Cardboard dust must stay off a carriage's rollers. This end plate holds two oiled felts that wipe the guide shafts. Datum: the carriage's end face, midway between the shafts.

- Carriage end: x ±100, from y -16 to 60. M8 button-head screws at x ±80, y 40, in steel sleeves of 12 mm with a 14.5 mm head.
- To clear: shafts of 16 mm at x ±50; track lips to x ±52.5, y ±10.5; track to x ±40, top at y 20; a 50 mm belt up to y 27.5.
- Felts: 12 mm high, 5 mm thick, reaching x ±67. Springs of 4 mm diameter behind them, 9 mm long when fitted.
- Oilers: 4 mm shank at x ±64, from outside.
- Cover screws 2.2 x 6.5 at x ±81 and ±87.
- At most 10 mm thick; it meets the end block at the stroke's end.
- 240 a year.

PA6 is tough, and it won't score a shaft if it ever touches one. At 240 a year a mould doesn't pay, so the plate is milled from conditioned sheet, 8 mm thick.

The window follows what passes through it: 1 mm clear around the shafts and over the belt, 2 mm beside the track. Beside the belt it stays open above the track, so some dust can still get in there.

The felt pockets are 5.3 mm deep, and 12.6 mm high, so the felts slide freely towards the shafts. A narrower pocket behind each, 7 mm high, keeps its spring in line. The oiler's hole opens into the felt pocket, so oil goes straight into the felt.

Polyamide creeps under a tight screw, so the M8 holes are bored to 12 mm for the sleeves, which carry the clamping force. A recess 3.5 mm deep takes each sleeve's head. Pilot holes of 1.7 mm suit the tapping screws. The outer edge is rounded to 4 mm.

The part in FreeCAD (millimetres):

```python
"""Wiper plate. z = 0 lies on the carriage's end; y is up."""

import math
import FreeCAD as App
import Part
from FreeCAD import Vector

DRILL_POINT = 140
CORNER_R = 4
SHAFT_X = 50
M8_RECESS = 15
CARRIAGE_W = 200
CARRIAGE_TOP = 60
CARRIAGE_BOTTOM = -16
WIPER_SCREW_X = 80
WIPER_SCREW_Z = 40
WIPER_T, WIPER_RECESS = 8, 3.5
SLEEVE_D = 12
WINDOW_X, WINDOW_TOP, WINDOW_LIP_X, WINDOW_LIP_Z, WINDOW_SHAFT_R, WINDOW_R = 42, 28.5, 54, 11.5, 9, 2
FELT_T = 5
FELT_W = 12
FELT_PLAY = 0.3
FELT_POCKET_DEPTH = FELT_T + FELT_PLAY
FELT_POCKET_X, SPRING_POCKET_W, SPRING_X = 69.5, 7, 76
COVER_SCREWS = (81, 87)
COVER_PILOT = 1.7
COVER_PILOT_DEPTH = 6.1
OILER_X = 64
OILER_D = 4


def rounded(corners):
    """A face from corners (u, v, radius)."""
    points = [Vector(u, v, 0) for u, v, r in corners]
    ends = []
    for i, p in enumerate(points):
        r = corners[i][2]
        if r == 0:
            ends.append((p, p, p))
            continue
        a = (points[i - 1] - p).normalize()
        b = (points[(i + 1) % len(points)] - p).normalize()
        half_angle = a.getAngle(b) / 2
        t = r / math.tan(half_angle)
        middle = p + (a + b).normalize() * (r / math.sin(half_angle) - r)
        ends.append((p + a * t, middle, p + b * t))
    edges = []
    for i, (start, middle, end) in enumerate(ends):
        edges.append(Part.LineSegment(ends[i - 1][2], start).toShape())
        if corners[i][2] > 0:
            edges.append(Part.Arc(start, middle, end).toShape())
    return Part.Face(Part.Wire(edges))


def both_sides(half):
    """The corners of an outline that is symmetric about u = 0, from those of its right half."""
    return half + [(-u, v, r) for u, v, r in reversed(half)]


def point_length(d):
    return d / 2 / math.tan(math.radians(DRILL_POINT / 2))


def wiper_outline():
    return both_sides([(CARRIAGE_W / 2, CARRIAGE_BOTTOM, CORNER_R), (CARRIAGE_W / 2, CARRIAGE_TOP, CORNER_R)])


def window_corners():
    return both_sides([(WINDOW_X, CARRIAGE_BOTTOM - 10, 0), (WINDOW_X, -WINDOW_LIP_Z, 0), (WINDOW_LIP_X, -WINDOW_LIP_Z, WINDOW_R), (WINDOW_LIP_X, WINDOW_LIP_Z, WINDOW_R),
                       (WINDOW_X, WINDOW_LIP_Z, 1), (WINDOW_X, WINDOW_TOP, CORNER_R)])


def felt_pocket_corners():
    felt, spring = FELT_W / 2 + FELT_PLAY, SPRING_POCKET_W / 2
    half = [(SHAFT_X, felt, 0), (FELT_POCKET_X, felt, 1.5), (FELT_POCKET_X, spring, 0), (SPRING_X, spring, 1.5)]
    return half + [(u, -v, r) for u, v, r in reversed(half)]


plate = rounded(wiper_outline()).extrude(Vector(0, 0, WIPER_T))
plate = plate.makeFillet(CORNER_R, [e for e in plate.Edges if e.CenterOfMass.z > WIPER_T - 0.01])

plate = plate.cut(rounded(window_corners()).extrude(Vector(0, 0, WIPER_T)))
for s in (1, -1):
    plate = plate.cut(Part.makeCylinder(WINDOW_SHAFT_R, WIPER_T, Vector(s * SHAFT_X, 0, 0)))

# pockets for felts and springs
pocket = rounded(felt_pocket_corners()).extrude(Vector(0, 0, FELT_POCKET_DEPTH))
for angle in (0, 180):
    plate = plate.cut(pocket.rotated(Vector(0, 0, 0), Vector(0, 0, 1), angle))

for s in (1, -1):
    plate = plate.cut(Part.makeCylinder(SLEEVE_D / 2, WIPER_T + 2, Vector(s * WIPER_SCREW_X, WIPER_SCREW_Z, -1)))
    plate = plate.cut(Part.makeCylinder(M8_RECESS / 2, WIPER_RECESS + 1, Vector(s * WIPER_SCREW_X, WIPER_SCREW_Z, WIPER_T - WIPER_RECESS)))
    plate = plate.cut(Part.makeCylinder(OILER_D / 2, WIPER_T + 2, Vector(s * OILER_X, 0, -1)))

# for the covers' screws
pilot = Part.makeCylinder(COVER_PILOT / 2, COVER_PILOT_DEPTH).fuse(
    Part.makeCone(COVER_PILOT / 2, 0, point_length(COVER_PILOT), Vector(0, 0, COVER_PILOT_DEPTH)))
for x in COVER_SCREWS:
    for s in (1, -1):
        plate = plate.cut(pilot.translated(Vector(s * x, 0, 0)))

result = plate.removeSplitter()
Part.show(result)
```
